- This board closes the front of a telescope's rocker, between two upright side panels, and keeps them square.
- Datum: the turntable's top face, on the midline between the panels.
- The panels are 15 mm MDF with inner faces 334 mm apart. They can be drilled for fixings.
- Two rubber stops sit on the top edge, whose surface must be 327 mm up, including 1 mm of edging. A third sits on the inner face.
- An accessory tray hangs on the outer face from two 4.2 mm tapping screws, 140 mm apart and 92 mm up.
- An upright carry handle stands on the outer face. Its legs, tapped M5, are 176 and 296 mm up, and its bar is 42 mm out.
- Lifting the base by this handle loads it with about 110 N, centred 150 mm behind the outer face.
- Outdoors in dew. 3,000 a year.

The panels and the stops set the outline: 334 mm wide and 326 mm high, with the edging making up the last millimetre. I use 15 mm MDF, like the panels, routed and painted. As a full sheet it braces the panels against leaning sideways.

Three screws enter each side edge through the panel, at 63, 163 and 263 mm up. Their 3.5 mm pilots are 27 mm deep for the 25 mm that a 5 x 40 screw reaches past the panel. They run along the middle of the thickness, with 5.75 mm of board on each side so that the edge doesn't split.

When the base is lifted level, its weight hangs behind the handle: 110 × 150 / 120 puts about 140 N of pull on the upper screw. I don't trust threads in MDF with that, so two 5.5 mm holes go right through for M5 screws from inside. The tray is light and gets blind 3 mm pilots, 11 mm deep, which leave the inner face whole.

The part in FreeCAD (millimetres):

```python
"""Front board, lying on its outer face (z = 0): y is the height above the turntable, x = 0 the midline."""

import FreeCAD as App
import Part
from FreeCAD import Vector

BOARD = 15
PANEL_X = 167
FRONT_H = 326
FRONT_SCREWS = (63, 163, 263)
TRAY_Z = 70
TRAY_SCREW = (70, 22)
CARRY_SPAN = 120
CARRY_Z = 236
PILOT, PILOT_DEPTH = 3.5, 27  # for the 5 x 40 panel screws


def drill(d, depth):
    """A drill with a conical tip, pointing down from the origin."""
    shank = Part.makeCylinder(d / 2, depth + 0.4, Vector(0, 0, -depth))
    tip = Part.makeCone(0, d / 2, 0.3 * d, Vector(0, 0, -depth - 0.3 * d))
    return shank.fuse(tip)


result = Part.makeBox(2 * PANEL_X, FRONT_H, BOARD, Vector(-PANEL_X, 0, 0))
for s in (-1, 1):
    result = result.cut(Part.makeCylinder(5.5 / 2, BOARD + 2, Vector(0, CARRY_Z + s * CARRY_SPAN / 2, -1)))

panel_pilot = drill(PILOT, PILOT_DEPTH)
tray_pilot = drill(3, 11).rotated(Vector(0, 0, 0), Vector(0, 1, 0), 180)

for s in (-1, 1):
    side_pilot = panel_pilot.rotated(Vector(0, 0, 0), Vector(0, 1, 0), s * 90)
    for h in FRONT_SCREWS:
        result = result.cut(side_pilot.translated(Vector(s * PANEL_X, h, BOARD / 2)))
    result = result.cut(tray_pilot.translated(Vector(s * TRAY_SCREW[0], TRAY_Z + TRAY_SCREW[1], 0)))

Part.show(result)
```
